Body-side half of a walking toy's left thigh. Datum: hip axis at the leg's seam; x toward the body, y back, z up.
- Swings 5° each way on a 5 mm steel shaft; the gearbox begins at x = 17.
- Drive: a 13 mm disc, x = 13.5 to 17.2, circles with 3 mm throw about (y, z) = (0, 35). It pushes with 50 N, or 325 N if the boot is pulled at the end of a stride.
- A rod, 5 mm wide, runs down inside at y = 17.5, x = -2 to 2. Its hub, 7 mm across, at (17.5, 0) reaches x = 14.7. Both move 1.5 mm up and down relative to the leg.
- Outer half: screws at (-14, 8) and (-12, -11); 2 mm dowels at (24, 9), (24, -24) and (-20, -40).
- The shin grips the lower end at z = -70 and -96.5. Its screw post, 8.2 mm, crosses at (-2, -70).
- Two 0.8 mm leads run down inside.
- A boot pulled sideways puts 410 N on the hip bearing.
- 60,000 a year.

Making the drive lever part of the shell saves a joint that could work loose. So this half is one ABS moulding: armour, bearing, lever and a tube that runs down into the shin.

The lever is 2.8 mm thick and 30 mm wide, with a slot of 13.3 x 20 mm centred 35 mm above the hip. The slot is closed at the top, so both sides carry. At 50 N the stress is small. The 325 N set the width: the top of the slot can shift sideways, so the root of a slot side, over a 13 mm span, carries about 325 x 13 / 4 = 1,060 N mm. In a lever 24 mm wide, with sides of 5.35 x 2.8 mm, that would be 79 MPa, and ABS yields at about 40. With 8.35 mm beside and above the slot it is 1,060 / (2.8 x 8.35² / 6) = 33 MPa. That pull must still be tested.

The hip bearing is 6 mm long, or 4.8 between its lead-ins: 410 / (5 x 4.8) = 17 MPa. The rod hub stands in a slot 7.6 mm wide and 10.6 high, which guides it but lets it rise and fall. Slotted ribs hold the leads. Screw heads sit in wells on this hidden side.

The model, in FreeCAD:

```python
"""Thigh inner left. Here x runs from the seam away from the body, so this half lies at negative x; the hip axis is at y = -3, z = 0."""

import math
import FreeCAD as App
import Part
from FreeCAD import Vector

WALL = 2
DRAFT = 1  # degrees
PIN_DRAFT = 0.6  # on posts, ribs and bores
PLAY = 0.3  # between mouldings that move
HIP_Y = -3
ROD_Y = 14.5
CRANK_RISE, THROW = 35, 3  # crank above the hips
RUN = 0.15
HIP_SHAFT_D = 5
LEAD_IN = 0.6
CLEAR_D = 2.9
SPIGOT, SPIGOT_D = 1.2, 5.2  # a post's tip, which enters the other half
WELL_D, WELL_POST_D, WELL_FLOOR = 5.5, 8.2, 1.6
DOWEL_D = 2  # of the pins that keep the seams flush
THIGH = [(-52, -26.5, 22, 19.3), (-36, -28.3, 23, 20), (-22, -29.3, 24, 19.5), (-8, -29.7, 25, 16.3), (6, -28.5, 24.5, 16.3), (18, -23, 22, 16.3)]  # z, front, back, inner
THIGH_HEM = [(-36, -24), (-27, -30), (-18, -42), (-9, -48.5), (6, -46), (30, -32)]
THIGH_SCOOP, THIGH_STUDS = [(-20, -16.5), (-11, -34), (-3, -39), (8, -34), (16, -16.5)], [(-9, -43), (5, -41)]
KNEE = [(-99, -16, 19.8, 12.5), (-80, -21.5, 19.8, 14.3), (-62, -25, 19.8, 15.5), (-48, -26, 19.8, 16.5), (-22, -26, 19.8, 16.5)]
KNEE_TAB, KNEE_TAB_HALF = [(-28.5, -47.5), (-30, -54.6), (-23, -54.6), (-23, -46.5)], 5.3
FORK_X, FORK_T, FORK_HALF = -16.8, 2.8, 15
ECCENTRIC_D = 13
ROD_W = 5
ROD_T = 4
ROD_HUB_D = 7
LEAD_Y = 6
THIGH_CLIPS = (-12, -50)
THIGH_SCREWS, THIGH_DOWELS = [(-17, 8, 13), (-15, -11, 18)], [(21, 9), (21, -24), (-23, -40)]
KNEE_SCREW = (-5, -70, 23)


def oval(full):
    """An arch from (0, 0) over a crown at height 1 to (1, 0), as Bezier curves. full: 0.55 is an ellipse, 0.9 nearly square."""
    rise = [(0, 0), (0, full), (0.5 * (1 - full), 1), (0.5, 1)]
    return [rise, [(1 - a, b) for a, b in rise[::-1]]]


def eased(rows, count, trim):
    """Rows at even steps, on curves that pass through the given ones and never overshoot them. trim shortens the run at each end, or lengthens it."""
    steps = [math.hypot(b[0] - a[0], max(abs(v - u) for u, v in zip(a[1:4], b[1:4]))) for a, b in zip(rows, rows[1:])]
    rates = [[(v - u) / h for u, v in zip(a, b)] for a, b, h in zip(rows, rows[1:], steps)]
    slopes = [rates[0], *([2 * p * q / (p + q) if p * q > 0 else 0 for p, q in zip(a, b)] for a, b in zip(rates, rates[1:])), rates[-1]]
    out = []
    for i in range(count):
        s, k = trim[0] + i * (sum(steps) - sum(trim)) / (count - 1), 0
        while k < len(steps) - 1 and s > steps[k]:
            s, k = s - steps[k], k + 1
        t, h = s / steps[k], steps[k]
        out.append([(1 + 2 * t) * (1 - t) ** 2 * a + t * (1 - t) ** 2 * h * p + t * t * (3 - 2 * t) * b + t * t * (t - 1) * h * q for a, b, p, q in zip(rows[k], rows[k + 1], slopes[k], slopes[k + 1])])
    return out


def swell(rows, shape, grow=0, trim=(0, 0), count=10):
    """A lofted half body that stands on the seam. Each row (z, y0, y1, high) is an arch of that shape from (y0, z) to (y1, z).
    Flanks and ends lean in by the draft. grow moves the surface out, or in for the room of a shell."""
    rows = eased(rows, count, trim)
    lean, sunk, wires = math.tan(math.radians(DRAFT)), 0.5, []
    for k, (z, y0, y1, high) in enumerate(rows):
        before, after = rows[max(k - 1, 0)], rows[min(k + 1, len(rows) - 1)]
        run = after[0] - before[0]
        slopes = [way * (after[i] - before[i]) / run for i, way in ((1, -1), (2, 1), (3, 1))]
        mean = sum(slopes) / 3
        shift = -grow * mean / math.hypot(1, mean)
        out = [grow * math.hypot(1, s) + s * shift for s in slopes]
        a, b = Vector(0, y0 - out[0], z + shift), Vector(0, y1 + out[1], z + shift)
        along, across = Vector(0, 1, 0), Vector(0, 0, 1)
        steep, tilt = min(math.hypot(1, max(map(abs, slopes[:2]))), 3), 1 - 2 * k / (len(rows) - 1)

        def place(share, rise):
            h = rise * (high + out[2] + sunk) - sunk
            return a + (b - a) * share + (along * ((1 - 2 * share) * steep) + across * tilt) * (lean * h) + Vector(-h, 0, 0)

        edges = []
        for points in shape:
            curve = Part.BezierCurve()
            curve.setPoles([place(*point) for point in points])
            edges.append(curve.toShape())
        edges.append(Part.makeLine(place(1, 0), place(0, 0)))
        wires.append(Part.Wire(edges))
    body = Part.makeLoft(wires, True, False, False, 8)
    return body.common(Part.makeBox(50, 100, 200, Vector(-50, -50, -120)))


def oblong(y0, y1, z0, z1):
    return [(y0, z0), (y1, z0), (y1, z1), (y0, z1)]


def outline(points, x, r=0, inset=0):
    """A wire at x around a convex shape, given anticlockwise as (y, z). Its corners are rounded by r, then it is moved in by inset."""
    points = [Vector(x, y, z) for y, z in points]
    corners = []
    for a, p, b in zip(points[-1:] + points[:-1], points, points[1:] + points[:1]):
        m = Vector(1, 0, 0).cross(p - a).normalize()
        n = Vector(1, 0, 0).cross(b - p).normalize()
        centre = p + (m + n) * ((r or inset) / (1 + m.dot(n)))
        if r:
            corners.append([centre - way * (r - inset) for way in (m, (m + n).normalize(), n)])
        else:
            corners.append(centre)
    if not r:
        return Part.makePolygon(corners + corners[:1])
    edges = []
    for corner, following in zip(corners, corners[1:] + corners[:1]):
        edges.append(Part.Arc(*corner).toShape())
        edges.append(Part.makeLine(corner[2], following[0]))
    return Part.Wire(edges)


def rounded_rim(body, x, r):
    """Rounds the edges of a body's end at x."""
    return body.makeFillet(r, [e for e in body.Edges if abs(e.CenterOfMass.x - x) < 1e-4])


def prism(points, start, end, draft=DRAFT, r=0, edge=0):
    """An outline drawn from x = start to x = end, narrowing by the draft; r rounds its corners and edge its far rim."""
    inset = abs(end - start) * math.tan(math.radians(draft))
    body = Part.makeLoft([outline(points, start, r), outline(points, end, r, inset)], True, True)
    return rounded_rim(body, end, edge) if edge else body


def peg(at, d, start, end, draft=PIN_DRAFT, edge=0):
    """A round post or core pin, d across at x = start. It narrows toward x = end by the draft, or widens if that is negative."""
    length = abs(end - start)
    post = Part.makeCone(d / 2, d / 2 - length * math.tan(math.radians(draft)), length, Vector(start, *at), Vector(math.copysign(1, end - start), 0, 0))
    return rounded_rim(post, end, edge) if edge else post


def socket(y, z):
    """Core pin for the seat of a post's tip, with a lead-in, and for the screw's clearance hole."""
    r, hole, through = SPIGOT_D / 2 + 0.1, CLEAR_D / 2, SPIGOT + WELL_FLOOR
    profile = [(0, 0), (r + 0.3, 0), (r, 0.3), (r, SPIGOT), (hole, SPIGOT), (hole, through), (0, through), (0, 0)]
    face = Part.Face(Part.makePolygon([Vector(-h, y + radius, z) for radius, h in profile]))
    return face.revolve(Vector(0, y, z), Vector(1, 0, 0), 360)


def curved_prism(points, closing, depth=30):
    """A cutter along x: a smooth curve through the points, closed at the height closing."""
    points = [Vector(1, y, z) for y, z in points]
    curve = Part.BSplineCurve()
    curve.interpolate(points)
    first, last = points[0], points[-1]
    rest = Part.makePolygon([last, Vector(1, last.y, closing), Vector(1, first.y, closing), first])
    face = Part.Face(Part.Wire([curve.toShape(), *rest.Edges]))
    return face.extrude(Vector(-depth, 0, depth * 0.03))


def thigh_armour(grow=0):
    body = swell(THIGH, oval(0.68), grow, trim=(0, -1 if grow < 0 else 0))
    return body.cut(curved_prism([(y, z - 1.3 * min(grow, 0)) for y, z in THIGH_HEM], -60))


def knee(grow=0, trim=(0, 0)):
    """The thigh's lower end: a tube that runs on inside the shin."""
    return swell(KNEE, oval(0.6), grow, trim, count=7)


def fork(thick):
    """The lever above the hip, in whose closed slot the eccentric works."""
    long = ECCENTRIC_D + 2 * THROW + 1
    r = (ECCENTRIC_D + PLAY) / 2
    top = CRANK_RISE + long / 2 + FORK_HALF - r  # as wide above the slot as beside it
    half = [(7, -6), (9, 14), (FORK_HALF, 24), (FORK_HALF, top - 6), (FORK_HALF - 6, top)]
    points = [Vector(FORK_X, HIP_Y + y, z) for y, z in half + [(-y, z) for y, z in half[::-1]]]
    lever = Part.Face(Part.makePolygon(points + points[:1])).extrude(Vector(thick, 0, 0))

    low, high = CRANK_RISE - long / 2 + r, CRANK_RISE + long / 2 - r
    a, b = Vector(FORK_X, HIP_Y + r, high), Vector(FORK_X, HIP_Y - r, high)
    c, d = Vector(FORK_X, HIP_Y - r, low), Vector(FORK_X, HIP_Y + r, low)
    slot = Part.Wire([
        Part.Arc(a, Vector(FORK_X, HIP_Y, high + r), b).toShape(),
        Part.makeLine(b, c),
        Part.Arc(c, Vector(FORK_X, HIP_Y, low - r), d).toShape(),
        Part.makeLine(d, a),
    ])
    return lever.cut(Part.Face(slot).extrude(Vector(thick, 0, 0)))


def thigh_skin():
    skin = thigh_armour().fuse(knee())
    skin = skin.fuse(prism(KNEE_TAB, 0, -KNEE_TAB_HALF, 2, edge=0.5))
    skin = skin.cut(prism(THIGH_SCOOP, -22, -10, r=2).cut(thigh_armour(-0.7)))
    skin = skin.fuse([peg(spot, 3.4, -17.5, -20.6, edge=0.6) for spot in THIGH_STUDS])
    skin = skin.fuse(fork(FORK_T))
    # The lead-in on the inner side of a leg, from which its pins come
    skin = skin.cut(peg((HIP_Y, 0), HIP_SHAFT_D + RUN, FORK_X + LEAD_IN, FORK_X - 0.1, -45))
    skin = skin.cut(peg(KNEE_SCREW[:2], WELL_POST_D + 0.35, -11, -18, -2))  # for the shin's post
    # The wells for the screws' heads
    return skin.cut([peg((y, z), WELL_D, -(SPIGOT + WELL_FLOOR), -(deep + 8), -PIN_DRAFT) for y, z, deep in THIGH_SCREWS])


def rod_slot(z):
    """Keeps a hub of the rod in line with its pin, and lets it rise and fall with the stride."""
    r, travel = ROD_HUB_D / 2 + PLAY, (ROD_Y - HIP_Y) * THROW / CRANK_RISE
    return prism(oblong(ROD_Y - r, ROD_Y + r, z - r - travel, z + r + travel), -5, -22, PIN_DRAFT, r - 0.2)


def thigh_room():
    room = thigh_armour(-WALL).fuse(knee(-WALL, (WALL, 0)))
    room = room.fuse(prism(oblong(KNEE_TAB[0][0] + 1.5, -20, KNEE_TAB[1][1] + 1.8, KNEE_TAB[0][1] - 1.6), 0, -(KNEE_TAB_HALF - WALL), 2))
    room = room.fuse(prism(oblong(ROD_Y - ROD_W / 2 - 0.4, ROD_Y + ROD_W / 2 + 0.4, KNEE[0][0] - 1, KNEE[0][0] + 3), 0, -(ROD_T / 2 + PLAY)))  # guides the rod
    x, z = FORK_X + FORK_T, THIGH[-1][0]
    room = room.fuse(Part.makeBox(-x, 2 * FORK_HALF + 3, CRANK_RISE + 20 - z, Vector(x, HIP_Y - FORK_HALF - 1.5, z)))

    posts = [
        peg((HIP_Y, 0), HIP_SHAFT_D + 4.5, FORK_X + 6, -26, -PIN_DRAFT),  # the bearing for the leg's pin
        peg((ROD_Y, -12), 3.6, -(ROD_T / 2 + PLAY), -26, -PIN_DRAFT),  # a pad that guides the rod
    ]
    # Ribs that meet at the seam
    posts += [prism(oblong(LEAD_Y - 2.6, LEAD_Y + 2.6, z - 0.9, z + 0.9), -26, 0, PIN_DRAFT) for z in THIGH_CLIPS]
    # The hollow posts at the bottom of which the screws' heads lie
    posts += [peg((y, z), WELL_POST_D, 0, -(deep + 8), -PIN_DRAFT) for y, z, deep in THIGH_SCREWS]
    # The posts that carry the dowels' holes
    posts += [peg(spot, 2 * DOWEL_D + 0.2, 0, -40, -PIN_DRAFT) for spot in THIGH_DOWELS]
    room = room.cut(posts)

    cores = [
        peg((HIP_Y, 0), HIP_SHAFT_D + RUN, FORK_X + LEAD_IN, FORK_X + 7, -PIN_DRAFT),
        peg((HIP_Y, 0), HIP_SHAFT_D + RUN, FORK_X + 6 - LEAD_IN, FORK_X + 6.1, -45),
        rod_slot(0),
    ]
    # The ribs and the floor are slotted for the leads
    cores += [prism(oblong(LEAD_Y - 0.6, LEAD_Y + 0.6, z - 2, z + 2), 0, -3) for z in (*THIGH_CLIPS, KNEE[0][0] + WALL / 2)]
    cores += [socket(y, z) for y, z, _ in THIGH_SCREWS]
    cores += [peg(spot, DOWEL_D + 0.1, 0, -(DOWEL_D + 0.6)) for spot in THIGH_DOWELS]
    return room.fuse(cores)


result = thigh_skin().cut(thigh_room()).removeSplitter()
Part.show(result)
```
